Inside a robot's forearm this hollow shaft takes 19.8 N m at up to 1,750 rpm from a gear at the elbow to one at the wrist; 1,500 are made a year. Positions run from its elbow end. The elbow gear has an internal spline of 27 teeth, module 1, from -1 to 16 mm, then a 30 mm pilot bore to 40 mm, where it needs a shoulder. A 32 mm ball bearing sits at 116 to 126 mm and a 32 mm lip seal at 127 to 134 mm; the shaft is pushed through both, elbow end first. The wrist gear's internal spline, 31 teeth of module 1, covers 691.5 to 717 mm. A 27 mm spring presses on the shaft's end at 710 mm with about 310 N. A second shaft, 20 mm thick, turns inside and needs a 20 × 24 × 16 mm bush at the wrist end. The forearm's hollow is at least 76 mm wide.

Because the shaft enters through its own bearing and seal, its diameters have to grow from the elbow end: 29 mm over the spline, 29.98 on the pilot, 31.98 on the journal, then 35. The 1 mm step at 40 mm is the gear's shoulder.

I turn it from 42CrMo4 and bore it 22 mm, which clears the inner shaft by 1 mm all round. The journal is hardened and ground for the lip seal. At the wrist end the bore opens to 23.98 mm, so the bush is a press fit.

Whirl is what a long shaft risks. The bare 35/22 mm tube over 580 mm has its first critical speed near 15,000 rpm, far above 1,750. The weakest section is the 24.4 mm groove where the hob runs out behind the elbow spline, with 1.2 mm of wall. It sees 19,800 × 12.2 / 11,800 = 20 MPa. The wrist spline is 12 mm long and slides in its socket.

CAD program (CadQuery, mm):

```python
"""Bend shaft."""

import math
import cadquery as cq

FOREARM_REACH = 1025
EDGE = 0.5
PLAY, PRESS = 0.04, 0.01  # half of it off the pilot and the journal; off the radius of the bush's seat
BACKLASH = 0.02  # modules off the teeth of each gear and spline


def polar(r, angle):
    return r * math.cos(math.radians(angle)), r * math.sin(math.radians(angle))


def stepped(z, *steps, bore=False, edge=EDGE):
    """The corners of a stepped shaft or bore from z on; a step is (diameter, its end). Standing edges are chamfered."""
    way, corners = -1 if bore else 1, []
    for k, (d, end) in enumerate(steps):
        before = min(edge, way * (d - steps[k - 1][0]) / 4) if k else edge
        after = min(edge, way * (d - steps[k + 1][0]) / 4) if k + 1 < len(steps) else edge
        corners += [(d - way * 2 * before, z), (d, z + before)] if before > 0 else [(d, z)]
        corners += [(d, end - after), (d - way * 2 * after, end)] if after > 0 else [(d, end)]
        z = end
    return tuple(corners)


class Teeth:
    """Involute teeth of 20 degrees between two heights, one of them on +x."""

    def __init__(self, module, count, z0, z1):
        self.module, self.count, self.z0, self.z1 = module, count, z0, z1

    @property
    def thinning(self):
        """What comes off each tooth: its backlash."""
        return BACKLASH * self.module

    @property
    def tip(self):
        return self.module * (self.count + 2)

    @property
    def root(self):
        return self.module * (self.count - 2.5)


BEARINGS = {"69/32": (32, 52, 10)}  # ISO 15
TUBE_Y = 225
END_ROOM, SHAFT_SPRING, SHAFT_BUSH = 3, (24, 3, 3, 16), (20, 24, 16)  # mean diameter, wire, turns, fitted length; bore, outside, length to ISO 2795
BEND_TUBE_D, TUBE_PILOT, TUBE_JOURNAL, TUBE_SHOULDER, TUBE_JOURNAL_END = 35, 30, BEARINGS["69/32"][0] - PLAY / 2, 40, 138
BEND_TUBE_L = FOREARM_REACH - 74 - SHAFT_SPRING[-1] - TUBE_Y
TUBE_SPLINES = (Teeth(1, 27, 0, 12), Teeth(1, 31, BEND_TUBE_L - 12, BEND_TUBE_L))
OUTSIDE = stepped(0, (TUBE_SPLINES[0].tip, 26), (TUBE_PILOT - PLAY / 2, TUBE_SHOULDER), (TUBE_JOURNAL, TUBE_JOURNAL_END),
                  (BEND_TUBE_D, BEND_TUBE_L - 24 - END_ROOM), (TUBE_SPLINES[1].tip, BEND_TUBE_L), edge=1)
INSIDE = stepped(0, (22, BEND_TUBE_L - SHAFT_BUSH[2]), (SHAFT_BUSH[1] - 2 * PRESS, BEND_TUBE_L), bore=True)
GROOVES = ((24.4, 12, 26), (28.4, BEND_TUBE_L - 24 - END_ROOM, BEND_TUBE_L - 12))  # diameter, from, to


def half_tooth(module, count, r, thinner):
    """Half the angle that an involute tooth takes at the radius r."""
    pitch, pressure = module * count / 2, math.radians(20)
    here = math.acos(min(1, pitch * math.cos(pressure) / r))
    return math.degrees((math.pi * module / 2 - thinner) / (2 * pitch) + math.tan(pressure) - pressure - math.tan(here) + here)


def flanks(teeth):
    """The points of the rising and the falling flank of each tooth, round the gear."""
    m, n = teeth.module, teeth.count
    low, high = teeth.root / 2, teeth.tip / 2 + 0.05
    start = m * n / 2 * math.cos(math.radians(20))
    half = [(r, half_tooth(m, n, r, teeth.thinning)) for r in (low, start, (start + high) / 2, high)]
    return [([polar(r, 360 * k / n - a) for r, a in half],
             [polar(r, 360 * k / n + a) for r, a in reversed(half)]) for k in range(n)]


def hob(teeth):
    """The gaps between the teeth, as one solid to cut away."""
    sides = flanks(teeth)
    gaps = cq.Workplane("XY", origin=(0, 0, teeth.z0)).circle(teeth.tip / 2 + 0.5).moveTo(*sides[-1][1][-1])
    for rising, falling in sides:
        gaps = (
            gaps.lineTo(*rising[0])
            .lineTo(*rising[1])
            .threePointArc(rising[2], rising[3])
            .lineTo(*falling[0])
            .threePointArc(falling[1], falling[2])
            .lineTo(*falling[3])
        )
    return gaps.close().extrude(teeth.z1 - teeth.z0)


tube = (
    cq.Workplane("XZ")
    .polyline([(d / 2, z) for d, z in OUTSIDE + INSIDE[::-1]])
    .close()
    .revolve(360, (0, 0), (0, 1))
)
for d, a, b in GROOVES:
    tube = tube.cut(cq.Workplane("XY", origin=(0, 0, a)).circle(d).circle(d / 2).extrude(b - a))
for spline in TUBE_SPLINES:
    tube = tube.cut(hob(spline))

result = tube
```
